This shaft brings torque from a sealed gear case to a cleaning roller that slides off sideways for washing. Zero is the outer face of the first bearing; plus runs into the gear case.

Two 608 bearings (8 × 22 × 7) fill 0 to 14. A lip seal for a 12 mm shaft, 3 wide, lies from −3.5 to −0.5. A gear with an 8.05 mm D-bore, flat 3.33 from the axis, sits from 14 to 22.5 and must be held on by a DIN 6799 size 6 clip. On the wet side the roller's socket has an 8.1 mm bore from −4.2 to −20.5, with cross slots that take a 3 × 14 dowel pin centred at −11.5.

Speed is 900 rpm. If one roller jams, 2.3 Nm comes through one shaft. Water, detergent and hair surround the outer end. Yearly need: 8,000.

One end lives in detergent, so the shaft is stainless. Grade 303 cuts cleanly, which matters for a part that is nearly all turning, with one milled flat and one cross hole.

A 12 mm collar from −4 to 0 does two jobs: it is the seal's track and the shoulder for the first bearing. At 900 rpm the lip rubs at only 0.57 m/s, so I leave the track unhardened. The shaft goes in from the wet side, through the fitted seal, so the collar's edge at 0 meets the lip first. Left sharp, that edge could cut the lip, so it is rounded to a 0.5 radius and polished. The radius ends at −0.5, where the seal begins, and still leaves the bearing an 11 mm shoulder. The bearing seat is 8.009, a light press. The flat starts at 14, where the bearings end. The clip's groove lies just beyond the gear at 22.5, outboard of the torque.

The nose is 8 mm and ends at −18.5, 2 short of the socket's floor. Its cross hole is 2.98, so the dowel holds by its press fit. That hole is the weak section: about 69 mm³ remains in torsion, and 2.3 Nm gives 33 MPa. The tip is chamfered to find the socket.

The model, in CadQuery:

```python
"""Drive shaft."""

import cadquery as cq

SHAFT_FLAT, SHAFT_PIN, JOURNAL = 3.3, -11.5, 8.009  # tight in the 608 bearings
DRIVE_SHAFT = [(3, -18.5), (4, -17.5), (4, -4), (5.6, -4), (6, -3.5), (6, 0), (JOURNAL / 2, 0), (JOURNAL / 2, 22.5), (3, 22.5), (3, 23.3), (4, 23.3), (4, 24.2), (3.7, 24.5)]

shaft = (
    cq.Workplane("XZ")
    .polyline([(0, DRIVE_SHAFT[0][1]), *DRIVE_SHAFT, (0, DRIVE_SHAFT[-1][1])])
    .close()
    .revolve(360, (0, 0), (0, 1))
)

# The collar's edge at 0 leads through the seal's lip: it is rounded, and polished
shaft = (
    shaft.edges("%CIRCLE")
    .edges(cq.selectors.RadiusNthSelector(-1))
    .edges(">Z")
    .fillet(0.5)
)

flat = cq.Workplane("XY", origin=(SHAFT_FLAT, -5, 14)).box(5 - SHAFT_FLAT, 10, 13, centered=False)
pin_hole = cq.Workplane("YZ", origin=(0, 0, SHAFT_PIN)).circle(2.98 / 2).extrude(5, both=True)

result = shaft.cut(flat).cut(pin_hole)
```
